- Purpose: stiffen the rear shin of a rolling walker from inside, so that it survives when its wheel is stopped dead.
- Shin: upright ABS pipe, 481 mm long and 48.3 mm outside. The bore is nominally 40.9 mm, but the pipe standard allows as little as 39.9.
- The pipe yields at 31 MPa. Its section modulus is 5,370 mm³, and its modulus of elasticity about 2.2 GPa.
- Datum: the shin's top end. A bend's socket shoulder closes on it, so nothing may stand above it.
- The lowest brace holds the shin 57 mm below the datum. The floor is 570 mm below it.
- Load: 600 N, level, at the floor, from any side.
- Below the brace, the outside of the shin stays as it is.
- One a year.

At the brace the load makes 600 × 513 = 308 N m. Alone, the pipe would see 57 MPa and yield, so something much stiffer must take over.

6061-T6 tube does. At 39.6 mm outside and 37.1 inside it is nearly seven times as stiff as the pipe and takes about 87% of the moment: 268 N m over 1,410 mm³ is 190 MPa, against 240 at yield.

Stock 1-5/8 inch tube is too big for the bore, so it is sawn and then skimmed to 39.6 mm, which enters even the tightest pipe. Gap-filling polyurethane takes up the rest.

The liner is 350 mm long, flush with the shin's top. Where it ends, 220 mm above the floor, the bare pipe carries 132 N m, or 25 MPa. A 0.5 mm chamfer leads it in.

The model, in CadQuery:

```python
"""Rear liner. z = 0 is the shin's top end, and z runs down the shin, so the chamfered end is the lower one."""

import cadquery as cq

LINER_TUBE_D, LINER_TUBE_WALL, LINER_D = 41.275, 2.1, 39.6  # 1-5/8 inch tube, skimmed to enter the narrowest bore of ASTM D2661, 39.9
LINERS = {"Rear liner": 350, "Side liner": 150}  # lengths, from the shin's top
CHAMFER = 0.5
length = LINERS["Rear liner"]

result = (
    cq.Workplane("XY")
    .circle(LINER_D / 2)
    .extrude(length)
    .faces(">Z")
    .edges()
    .chamfer(CHAMFER)
    .faces(">Z")
    .workplane()
    .hole(LINER_TUBE_D - 2 * LINER_TUBE_WALL)
)
```
